- A live copper comb joins one 25 A device to five breakers from below. This part insulates its spine, so that neither fingers nor neighbouring wires touch it.
- The spine is 96.8 mm long, 10 mm deep and 1.5 mm thick, and lies flat under the devices. Their undersides are 1.2 mm above its upper face.
- Six pins, 4 mm wide, leave its front edge at a pitch of 17.8 mm and turn up into the devices. Their front faces stand 14 mm from the spine's back edge.
- It goes on before the comb is fitted and must stay on without other parts.
- At one end, a neutral wire passes about 54 mm from the comb's middle.
- 230 V, indoors; the copper carries 1.7 A/mm².
- Yearly need: 50,000.

The comb has the same section all along except for its pins, so the cover can be an extrusion cut to length. PVC insulates, springs a little, and suits copper loaded to only 1.7 A/mm².

- The section is a flat C, open towards the devices. A slit 4 mm wide lets the pins stand through, and the sleeve slides on from one end.
- The upper lip ends level with the spine's front edge, short of the pins' bends. A front wall covers the pins up to 0.2 mm below the devices.
- Lip and floor are 1.1 mm apart at a low bead, and the spine is 1.5 mm thick. The lip is thus sprung open by 0.4 mm and grips the comb.
- Walls are 1 mm thick, as only 1.2 mm is free between spine and devices.
- The length of 104.8 mm covers the comb's cut ends by 4 mm each and stops over 1 mm short of the neutral wire.

CAD program (CadQuery, mm):

```python
"""Long sleeve.

X runs from the spine's back to its front, Y up to the devices, Z along the comb from its middle.
The spine's back edge is at X = 10, and its upper face at Y = -41.7.
"""

import cadquery as cq

SLIDE = 0.15  # play beside a part that slides
PLATE_U = 24
COMB_PITCH = 17.8
COMB_T = 1.5
COMB_SPINE = 10
LONG_COMB = 6
COMB_V = -41.7
SLEEVE_WALL = 1
SLEEVE_PINCH = 0.4


def span(size, middle=0):
    return (middle - size / 2, middle + size / 2)


COMB_SPINE_U = (PLATE_U - 2 * COMB_T - 1 - COMB_SPINE, PLATE_U - 2 * COMB_T - 1)


def comb_length(pins):
    return COMB_PITCH * pins - 10


def sleeve_length(pins):
    return comb_length(pins) + 8


def sleeve_section():
    """A flat C whose springy lip pinches the comb's spine against a bead; the pins stand in its slit."""
    (back, lip), (bead, pinch), floor, t = COMB_SPINE_U, span(COMB_T - SLEEVE_PINCH, COMB_V - COMB_T / 2), COMB_V - COMB_T, SLEEVE_WALL
    return [(back, floor), (back, COMB_V + SLIDE), (lip, pinch), (lip, pinch + t, 0.4), (back - t, COMB_V + SLIDE + t, 0.8), (back - t, floor - t, 0.8),
            (PLATE_U + t, floor - t, 0.8), (PLATE_U + t, COMB_V + t, 0.4), (PLATE_U, COMB_V + t), (PLATE_U, floor, 0.5), (lip, floor), (lip - t, bead), (lip - 3 * t, bead), (lip - 4 * t, floor)]


pins = LONG_COMB
corners = sleeve_section()

sleeve = (
    cq.Workplane("XY")
    .workplane(offset=-sleeve_length(pins) / 2)
    .polyline([c[:2] for c in corners])
    .close()
    .extrude(sleeve_length(pins))
)

# corners with a third number are rounded to that radius
for u, v, r in [c for c in corners if len(c) > 2]:
    sleeve = sleeve.edges(cq.selectors.NearestToPointSelector((u, v, 0))).fillet(r)

result = sleeve
```
